Needed: 30,000 a year of the rear end piece of a 60 mm stepper motor. It holds the rear bearing and carries an encoder. Datum: the face on the stator stack, and the shaft axis; z points away from the stack; mm.
- Stack: bore 36.2, which must centre this part; M3 tie screws at (26.5, 16) and every 90°, reaching z 5.7.
- Bearing: 26 across, from z −1 to 7; a spring and shim behind it take 1.3 and push with up to 52 N. Sideways load 27 N.
- Shaft: 10 across.
- Coil ends and their board: up to z 8, between a 37.8 circle and an octagon 52.4 across flats.
- Socket: passes through at x 19.7 to 25.7, y −1.1 to 7.7.
- Encoder bracket: sits at z 12, centred by crush ribs on a 23.96 circle; M2.5 screws at radius 15.8, at 45° and 225°.
- Cover: sits at z 11; M3 screws at (26.5, −16) and every 90°; inner corners 25.8 from the axis on the diagonals.
- Mounting screws: M5 with 8.5 heads, through the motor's front piece on a 47.14 square; they are put in and tightened from behind, past this part's corners.

Three neighbours take their position from this piece: bearing, encoder bracket and cover. I die-cast it in A380 and turn both sides, so that spigot, bearing pocket and encoder register run true to one another.

The pocket's floor lies at z 8.3: the bearing's end at 7 plus 1.3 for spring and shim. The spigot is 36.17 across. On the back, a turned pad brings the bracket's seat to z 12, and a 24 mm register 0.9 high centres it.

The coil recess goes 9 deep and leaves a back wall of 2. The socket's window has 0.45 of room all round and widens outward at 2°, so the die can draw it.

Tie and cover screws use separate tapped holes, so the cover comes off while the motor stays clamped. Four small cast lugs at radius 24 catch the cover's inner corners with about 0.3 of play.

The part in FreeCAD (millimetres):

```python
"""Rear bell."""

import math
import FreeCAD as App
import Part
from FreeCAD import Vector

FRAME = 60
BAND = 39  # the flat of each side, between the corner reliefs
BAND_R = 2.5
RELIEF_R = 3
FRONT_L = 10
SHEET_T = 0.5
STATOR_SHEETS = 134  # nominal: each stack is gauged under the welding clamp, and sheets are added or taken off until it is within 0.25
STACK_L = STATOR_SHEETS * SHEET_T
REAR_L = 11
REAR_Z = FRONT_L + STACK_L
DRAFT = 1
CORE_DRAFT = 2
CAST_EDGE_R = 1
LEAD_IN = 0.3
MOUNT_PITCH = 47.14
HEAD_ROOM_R = 4.6  # the corners are hollowed round the line of each mounting screw, for the 8.5 head of an ISO 4762 M5
SCREW_OUT, SCREW_ASIDE = 26.5, 16
SIDES = (0, 90, 180, 270)
M3 = 3
M25 = 2.5
POLES = 8
POLE_PITCH = 360 / POLES
ROTOR_D, AIR_GAP = 36, 0.1
BORE_D = ROTOR_D + 2 * AIR_GAP
CABLE_PITCH = 9.5
TERMINAL_X = 22.7
HEADER_W = 5.94
SHROUD_OUT = 5.85
UNITS, CORE_SHEETS = 3, 19  # each unit is core, magnet, core; the cores are stacked to height and sorted into sets within 0.3
MAGNET_T = 2
SPIGOT_D, SPIGOT_H = BORE_D - 0.03, 1.2  # centres each bell in the stator's bore
CORE_L = CORE_SHEETS * SHEET_T
UNIT_L = 2 * CORE_L + MAGNET_T
ROTOR_L = UNITS * UNIT_L
ROTOR_Z = FRONT_L + SPIGOT_H + 0.5
SEAT_SPARE = 1.3  # the seat runs on behind the cores, so that their length doesn't move the rear bearing
BEARING_D = 26
BEARING_W = 8
REAR_BEARING_Z = ROTOR_Z + ROTOR_L + SEAT_SPARE
WAVE_FITTED = 0.8
SHIM_T = 0.5
RECESS, RECESS_R, RECESS_FILLET = 26.7, 3, 1.2  # the octagon that takes the coil ends
REAR_RECESS = 9
BOSS_D = 36.8
RING_RELIEF_D, RING_RELIEF = 20, 0.5  # clears the bearing's inner ring
REAR_HOLE_D = 11
REAR_SEAT = REAR_BEARING_Z + BEARING_W + WAVE_FITTED + SHIM_T - REAR_Z
PAD_D, PAD_H, REGISTER_D, REGISTER_H = 38, 1, 24, 0.9  # carry and centre the encoder bracket
WIRE_WAY_PLAY, WIRE_WAY_R = 0.45, 1  # round the motor lead's socket
LUG_AT, LUG_D, LUG_H = 24, 3, 0.9  # centre the cover
BRACKET_SCREW_AT = 15.8
BRACKET_SCREW_ANGLE = 45
BRACKET_THREAD = 5


def tan(degrees):
    return math.tan(math.radians(degrees))


def turned(point, degrees):
    return App.Rotation(Vector(0, 0, 1), degrees).multVec(Vector(point[0], point[1], 0))


TIE_SCREWS = [turned((SCREW_OUT, SCREW_ASIDE), side) for side in SIDES]
COVER_SCREWS = [turned((SCREW_OUT, -SCREW_ASIDE), side) for side in SIDES]
BRACKET_SCREWS = [turned((BRACKET_SCREW_AT, 0), BRACKET_SCREW_ANGLE + side) for side in (0, 180)]
HEADER_AT = (TERMINAL_X, CABLE_PITCH / 2)


# An outline is a list of arcs, joined by straight lines: (centre, radius, first and last angle of the outward normal).
# The radius of a hollow arc is negative.


def body_outline():
    """The square with its four corner reliefs, which are hollowed round the mounting screws."""
    screw = MOUNT_PITCH / 2
    corner_x, corner_y = FRAME / 2 - BAND_R, BAND / 2 - BAND_R
    relief_y = BAND / 2 - RELIEF_R
    relief_x = screw + math.sqrt((HEAD_ROOM_R + RELIEF_R) ** 2 - (screw - relief_y) ** 2)
    meet = math.degrees(math.atan2(screw - relief_y, screw - relief_x))
    quarter = [
        ((corner_x, corner_y), BAND_R, 0, 90),
        ((relief_x, relief_y), RELIEF_R, 90, meet),
        ((screw, screw), -HEAD_ROOM_R, meet, 90 - meet),
        ((relief_y, relief_x), RELIEF_R, 90 - meet, 0),
        ((corner_y, corner_x), BAND_R, 0, 90),
    ]
    return [(turned(centre, side), r, first + side, last + side) for side in SIDES for centre, r, first, last in quarter]


def octagon(apothem, corner):
    out = (apothem - corner) / math.cos(math.radians(POLE_PITCH / 2))
    return [(turned((out, 0), (i + 0.5) * POLE_PITCH), corner, i * POLE_PITCH, (i + 1) * POLE_PITCH) for i in range(POLES)]


def outline_wire(outline, inset, z):
    arcs = []
    for centre, r, first, last in outline:
        points = []
        for angle in (first, (first + last) / 2, last):
            out = turned((r - inset, 0), angle)
            points.append(Vector(centre[0] + out.x, centre[1] + out.y, z))
        arcs.append(points)
    edges = []
    for arc, following in zip(arcs, arcs[1:] + arcs[:1]):
        edges.append(Part.Arc(*arc).toShape())
        if arc[2].distanceToPoint(following[0]) > 1e-6:
            edges.append(Part.LineSegment(arc[2], following[0]).toShape())
    return Part.Wire(edges)


def drafted(outline, amount, angle, z=0):
    """The outline extruded from height z; its walls lean inward by the angle on the way."""
    foot = outline_wire(outline, 0, z)
    head = outline_wire(outline, amount * tan(angle), z + amount)
    return Part.makeLoft([foot, head], True, True)


def edges_at(shape, z):
    return [e for e in shape.Edges if abs(e.CenterOfMass.z - z) < 0.01]


def ring_of(*profile):
    """A solid turned about z from (diameter, z) corners."""
    points = [Vector(d / 2, 0, z) for d, z in profile]
    face = Part.Face(Part.makePolygon(points + points[:1]))
    return face.revolve(Vector(0, 0, 0), Vector(0, 0, 1), 360)


def coil_recess(depth):
    """The drafted room for the coil ends, from a bell's mating face at z = 0 into it."""
    recess = drafted(octagon(RECESS, RECESS_R), depth, CORE_DRAFT)
    recess = recess.cut(Part.makeCone(BOSS_D / 2, BOSS_D / 2 + depth * tan(CORE_DRAFT), depth))
    return recess.makeFillet(RECESS_FILLET, edges_at(recess, depth))


def spigot():
    """Stands out of a bell's mating face at z = 0."""
    return ring_of((0, 0), (0, -SPIGOT_H), (SPIGOT_D - 2 * LEAD_IN, -SPIGOT_H), (SPIGOT_D, LEAD_IN - SPIGOT_H), (SPIGOT_D, 0))


def bearing_pocket_profile(depth, hole_d, through):
    """(diameter, z) from the spigot's face inward: lead-in, H7 seat, relief, shaft hole."""
    return [(BEARING_D + 2 * LEAD_IN, -SPIGOT_H), (BEARING_D, LEAD_IN - SPIGOT_H), (BEARING_D, depth), (RING_RELIEF_D, depth),
            (RING_RELIEF_D, depth + RING_RELIEF), (hole_d, depth + RING_RELIEF), (hole_d, through)]


def bearing_pocket(depth, hole_d, through):
    return ring_of((0, -SPIGOT_H), *bearing_pocket_profile(depth, hole_d, through), (0, through))


def wire_way():
    """The window in the rear bell's back that the motor lead's socket stands in."""
    half_w = HEADER_W / 2 + WIRE_WAY_PLAY
    left, right = HEADER_AT[0] - half_w + WIRE_WAY_R, HEADER_AT[0] + half_w - WIRE_WAY_R
    top = HEADER_AT[1] + half_w - WIRE_WAY_R
    bottom = HEADER_AT[1] - SHROUD_OUT - WIRE_WAY_PLAY + WIRE_WAY_R
    way = [
        ((right, top), WIRE_WAY_R, 0, 90),
        ((left, top), WIRE_WAY_R, 90, 180),
        ((left, bottom), WIRE_WAY_R, 180, 270),
        ((right, bottom), WIRE_WAY_R, 270, 360),
    ]
    start = REAR_RECESS - RECESS_FILLET
    return drafted(way, REAR_L - start, -CORE_DRAFT, start)


def rear_bell_body():
    """The die-cast form."""
    body = drafted(body_outline(), REAR_L, DRAFT)
    body = body.makeFillet(CAST_EDGE_R, edges_at(body, REAR_L))
    lugs = []
    for side in SIDES:
        at = turned((LUG_AT, 0), 45 + side)
        lugs.append(Part.makeCone(LUG_D / 2, LUG_D / 2 - LEAD_IN, LUG_H, Vector(at.x, at.y, REAR_L)))
    body = body.multiFuse(lugs).removeSplitter()
    return body.cut(coil_recess(REAR_RECESS)).cut(wire_way())


ENCODER_FACE = [(0, REAR_L + PAD_H + REGISTER_H), (REGISTER_D - 2 * LEAD_IN, REAR_L + PAD_H + REGISTER_H),
                (REGISTER_D, REAR_L + PAD_H + REGISTER_H - LEAD_IN), (REGISTER_D, REAR_L + PAD_H), (PAD_D - 0.5, REAR_L + PAD_H), (PAD_D, REAR_L)]

bell = rear_bell_body()
bell = bell.multiFuse([spigot(), ring_of(*ENCODER_FACE, (0, REAR_L))]).removeSplitter()
bell = bell.cut(bearing_pocket(REAR_SEAT, REAR_HOLE_D, REAR_L + PAD_H + REGISTER_H))
for at in TIE_SCREWS + COVER_SCREWS:
    bell = bell.cut(Part.makeCylinder(M3 / 2, REAR_L + 2, Vector(at.x, at.y, -1)))
for at in BRACKET_SCREWS:
    top = Vector(at.x, at.y, REAR_L + PAD_H)
    down = Vector(0, 0, -1)
    bell = bell.cut(Part.makeCylinder(M25 / 2, BRACKET_THREAD, top, down))
    bell = bell.cut(Part.makeCylinder((M25 - 0.45) / 2, BRACKET_THREAD + 1.5, top, down))

result = bell.removeSplitter()
Part.show(result)
```
